A servo opens a robot's mouth by turning its lower lip through 25°. The lip's arm runs further out than the servo's horn, and this part bridges the distance and passes the torque.

Taking the horn's face as zero: the horn is 20 mm in diameter, with four M2.5 threads, 3.5 mm deep, on a 14 mm circle. The arm is 1.5 mm sheet, and its near face lies at 12 mm. It has two 2.7 mm holes in line with two opposite threads and a 4.8 mm hole on the axis.

The servo can give 0.4 N m at its peak, for instance if a finger stops the lip. The movement is quick and frequent, so nothing may work loose. The robot is used indoors. We build 100 a year.

A plain turned cylinder does this: 6061-T6 bar, 20 mm in diameter to match the horn's face, and 12 mm long to fill the distance.

Two 2.7 mm holes go right through, so long M2.5 screws can clamp arm, hub and horn in one stack. With 16 mm screws, 16 - 1.5 - 12 = 2.5 mm reaches into the horn, inside its 3.5 mm of thread. At peak torque each screw's place carries 0.4 / 0.014 = 29 N.

That short grip in the horn is the stack's weakest thread, and the two M2.5 screws alone hold the hub to the horn. The hub has an M4 thread on its axis, 7 mm deep in a 9 mm hole, and a screw there presses the arm to the hub independently of the horn. It is no help if the M2.5 screws slacken: arm and hub would then come away from the horn together. So all three screws must go in with medium-strength threadlocker. The two outer rims have 0.4 mm chamfers. The mouths of the holes have none, and must be deburred so that both end faces seat flat.

The part in CadQuery (millimetres):

```python
"""Lip hub."""

import cadquery as cq

SKIN = 1.5
CHAMFER = 0.4
CLEAR_M25 = 2.7
HORN_FACE = 14.5
HORN_D = 20
HORN_BOLTS = 14
POST_TAPPED = 7
POST_DRILLED = 9
SPINE_HALF = 17
LIP_SIDE = 43.5

SPINE_INSIDE = SPINE_HALF - SKIN
HORN_X = SPINE_INSIDE + HORN_FACE
LIP_HUB = LIP_SIDE - SKIN - HORN_X
HORN_HOLES = [(HORN_BOLTS / 2, 0), (-HORN_BOLTS / 2, 0)]

result = (
    cq.Workplane("XY")
    .circle(HORN_D / 2)
    .extrude(LIP_HUB)
    .edges("%CIRCLE")
    .chamfer(CHAMFER)
    .faces(">Z")
    .workplane(origin=(0, 0, LIP_HUB))
    .pushPoints(HORN_HOLES)
    .hole(CLEAR_M25)
    .faces(">Z")
    .workplane(origin=(0, 0, LIP_HUB))
    .hole(4, POST_TAPPED)
    .faces(">Z")
    .workplane(origin=(0, 0, LIP_HUB))
    .hole(3.3, POST_DRILLED)
)
```
